Bearing wanted for the upright spindle of a kibble feeder. The spindle is PA6 and slightly tapered: 12.1 mm across at the gear's top face, 11.9 mm 9 mm higher. It turns at 5.4 rpm, a few turns a day, among crumbs and without regular greasing. Its hollow lower end already turns on a fixed pin, 8.3 to 11.3 mm below the gear's top face; the bearing wanted here holds the upper end.

The bearing sits in a PP deck with a straight 15 mm bore. Measured up from the gear's top face, the deck's lower face is at 1.2 mm and the bore ends at 9.2 mm. The boss round the bore is 18 mm across. The gear may rise against the bearing, and wants about 0.2 mm of end play. Its 42 mm pitch circle sees 0.68 N·m at a jam, so allow 34 N sideways. The bearing goes in from below. Quantity: 20,000 a year.

PA6 running directly in PP would wear both, so I put acetal between them: it slides well against PA6 with little or no grease. The load is light. Even with all 34 N on the bush, 34 / (12 × 8) gives 0.35 MPa.

The bore tapers from 12.54 mm at the bottom to 12.35 mm at the top. That is the mould's draft, and it follows the spindle's own, so the play stays near 0.45 mm on the diameter over the whole length. This is loose, but it suits a slow shaft among crumbs.

The body is 15.08 mm across for a light press, with a 0.4 mm chamfer to start it. A flange, 18 mm across and 1 mm thick, stops it against the deck and serves as the gear's thrust face, 0.2 mm above the gear. As the gear pushes upward, it pushes the bush home.

The model, in FreeCAD:

```python
"""Spindle bush. Pressed into the deck from below; its flange, under z = 0, is the gear's thrust face."""

import math
import FreeCAD as App
import Part
from FreeCAD import Vector


def tan(degrees):
    return math.tan(math.radians(degrees))


DRAFT = 0.6
SPINDLE_D, BUSH_D, BUSH_FLANGE, COLLAR_TOP = 12, 15, 1, 135
FEED_GEAR_Z = 120.8
FEED_GEAR_W = 5


def post(d, root, tip):
    """A round boss, or the pin that forms a hole."""
    high = tip - root
    return Part.makeCone(d / 2 + high * tan(DRAFT), d / 2, high, Vector(0, 0, root))


high = COLLAR_TOP - FEED_GEAR_Z - FEED_GEAR_W - 0.2 - BUSH_FLANGE
bush = Part.makeCylinder(BUSH_D / 2 + 0.04, high)
bush = bush.makeChamfer(0.4, [e for e in bush.Edges if e.CenterOfMass.z > high - 0.01])
flange = Part.makeCylinder(BUSH_D / 2 + 1.5, BUSH_FLANGE, Vector(0, 0, -BUSH_FLANGE))
bush = bush.fuse(flange).removeSplitter()
bush = bush.cut(post(SPINDLE_D + 0.35, -BUSH_FLANGE, high))

result = bush
Part.show(result)
```
